- A guard that keeps hands off a diesel engine's turbine and exhaust elbow when the service door is open. The gas inside is at 520 °C.
- Datum: rear face of the flywheel housing and crankshaft axis; x forward, y out to the turbine's side, z up.
- Turbine: x 750 to 850 mm, radius 102 mm about y 370, z 430. Its elbow, 136 mm thick, runs forward to x 1,000 and turns up.
- From z 572 a lagging jacket covers the rising pipe. Its skirt spans x 855 to 1,145 and is pressed flat at y 501.5, behind the guard; above z 652 it is 240 mm across, centred at x 1,000, y 370.
- Three bosses with M8 threads end at y 503.5, at (x, z) = (800, 430), (905, 430) and (1,000, 530).
- A charge-air pipe passes the upper rear corner. Stay inside y 515.
- Heat must be able to escape.
- One for each set: 150 a year.

Fingers must stay out while heat gets out, so the guard's face is slotted. The slots are 8 mm wide, and behind such a slot a hazard must lie at least 20 mm away. The turbine lies 505 - 472 = 33 mm behind the outer face. There are 48 slots, each 110 mm long. Two rows are left out so that the screws have solid sheet round them.

The guard is a shallow tray, 415 × 480 × 40 mm, of 1.5 mm sheet, laser cut and folded. Its edges turn towards the engine, which stiffens the face and narrows the way in from the side. It reaches up to z 780, about 200 mm past the jacket's lower hem, so no bare pipe shows between them.

From x 880 forward the top edge has no flange. The jacket comes out to y 490 there, and a flange reaching in to y 465 would cut into it.

Three 9 mm holes fit the bosses. Powder would not stand this heat, so the guard gets silicone aluminium paint, good for 600 °C.

The part in build123d (millimetres):

```python
"""Heat guard. Keeps hands from the turbine and its elbow, and overlaps the jacket of the rising pipe. Here the turbine's side is -y."""

from build123d import *

CLEAR = {4: 4.5, 5: 5.5, 6: 6.6, 8: 9, 10: 11, 12: 13.5, 16: 18}  # clearance hole for each thread
SHEET, THIN, RELIEF = 2, 1.5, 5
EXHAUST_X = 1000
HEAT_GUARD_X, HEAT_GUARD_Y, HEAT_GUARD_Z, HEAT_GUARD_BOLTS = (735, 1150), (-505, -465), (300, 780), ((800, 430), (905, 430), (1000, 530))
GUARD_SLOT = 8
LAGGING_D = 240
ADD, CUT = Mode.ADD, Mode.SUBTRACT
X, Y, Z = Vector(1, 0, 0), Vector(0, 1, 0), Vector(0, 0, 1)
WAY = {"X": X, "Y": Y, "Z": Z}


def mid(span):
    return sum(span) / 2


def inset(span, by):
    return (span[0] + by, span[1] - by)


def grid(us, vs):
    return [(u, v) for u in us for v in vs]


def row(count, pitch, middle=0):
    return [middle + (k - (count - 1) / 2) * pitch for k in range(count)]


def across(axis, at):
    return {"X": Plane.YZ.offset(at), "Y": Plane.XZ.offset(-at), "Z": Plane.XY.offset(at)}[axis]


def outline(plane, points):
    """A polygon; a third number rounds that corner."""
    with BuildSketch(plane) as sketch:
        Polygon(*[p[:2] for p in points], align=None)
        for u, v, radius in (p for p in points if len(p) == 3):
            fillet(sketch.vertices().sort_by_distance((u, v, 0))[0], radius)
    return sketch.sketch


def pull(sketch, axis, span, mode=ADD):
    extrude(sketch, amount=span[1] - span[0], dir=WAY[axis], mode=mode)


def prism(axis, span, points, mode=ADD):
    pull(outline(across(axis, span[0]), points), axis, span, mode)


def pads(axis, span, size, centres=((0, 0),), radius=0, mode=ADD):
    with BuildSketch(across(axis, span[0])) as sketch:
        with Locations(*centres):
            RectangleRounded(*size, radius) if radius else Rectangle(*size)
    pull(sketch.sketch, axis, span, mode)


def windows(axis, span, size, centres=((0, 0),), radius=0):
    pads(axis, span, size, centres, radius, CUT)


def perforate(axis, span, size, centres):
    """A punched field of rectangular holes: the sheet there is replaced by one face with all the holes in it."""
    plane, (us, vs) = across(axis, span[0]), zip(*centres)
    field, middle = (max(us) - min(us) + size[0] + 2, max(vs) - min(vs) + size[1] + 2), (mid((min(us), max(us))), mid((min(vs), max(vs))))
    windows(axis, span, field, [middle])
    pull(plane * Face(Pos(*middle) * Wire.make_rect(*field), [Pos(*centre) * Wire.make_rect(*size) for centre in centres]), axis, span)


def block(x, y, z, mode=ADD):
    pads("Z", z, (abs(x[1] - x[0]), abs(y[1] - y[0])), [(mid(x), mid(y))], mode=mode)


def bosses(axis, span, d, centres=((0, 0),), bore=0, mode=ADD):
    with BuildSketch(across(axis, span[0])) as sketch:
        with Locations(*centres):
            Circle(d / 2)
            if bore:
                Circle(bore / 2, mode=CUT)
    pull(sketch.sketch, axis, span, mode)


def holes(axis, span, d, centres=((0, 0),)):
    bosses(axis, span, d, centres, mode=CUT)


def folded(path, t=SHEET, radius=None, flip=False):
    """The section of folded sheet. The path is the face that is outside at the first bend (inside, with flip); the inner radius is t unless given."""
    radius, points = radius or t, [Vector(*p) for p in path]
    legs = [(b - a).normalized() for a, b in zip(points, points[1:])]
    turns = [a.cross(b).Z for a, b in zip(legs, legs[1:])]
    side = 1 if (turns[0] > 0) != flip else -1
    normals = [Z.cross(leg) * side for leg in legs]
    shifts = [normals[0], *((a + b) / (1 + a.dot(b)) for a, b in zip(normals, normals[1:])), normals[-1]]
    outer = [(), *((radius + t * (turn * side > 0),) for turn in turns), ()]
    inner = [(), *((radius + t * (turn * side < 0),) for turn in turns), ()]
    face = [(p.X, p.Y, *r) for p, r in zip(points, outer)]
    back = [(p.X + t * s.X, p.Y + t * s.Y, *r) for p, s, r in zip(points, shifts, inner)]
    return face + back[::-1]


def fold(axis, span, path, t=SHEET, radius=None, flip=False):
    prism(axis, span, folded(path, t, radius, flip))


def channel(span, web, tip, lip=0):
    """The path of a U whose web lies along the first coordinate, with lips turned in."""
    path = [(span[0], tip), (span[0], web), (span[1], web), (span[1], tip)]
    return [(span[0] + lip, tip), *path, (span[1] - lip, tip)] if lip else path


def swapped(path):
    return [(v, u) for u, v in path]


web, slot = (HEAT_GUARD_Y[0], HEAT_GUARD_Y[0] + THIN), (110, GUARD_SLOT)
rows = [z for z in row(18, 25, mid(HEAT_GUARD_Z)) if all(abs(z - bolt) > 15 for _, bolt in HEAT_GUARD_BOLTS)]
with BuildPart() as part:
    fold("Z", inset(HEAT_GUARD_Z, RELIEF), channel(HEAT_GUARD_X, *HEAT_GUARD_Y), THIN)
    fold("X", inset(HEAT_GUARD_X, RELIEF), swapped(channel(HEAT_GUARD_Z, *HEAT_GUARD_Y)), THIN)
    block((EXHAUST_X - LAGGING_D / 2, HEAT_GUARD_X[1]), HEAT_GUARD_Y, (HEAT_GUARD_Z[1] - RELIEF, HEAT_GUARD_Z[1]), CUT)
    perforate("Y", web, slot, grid(row(3, slot[0] + 12, mid(HEAT_GUARD_X)), rows))
    holes("Y", web, CLEAR[8], HEAT_GUARD_BOLTS)

result = part.part
```
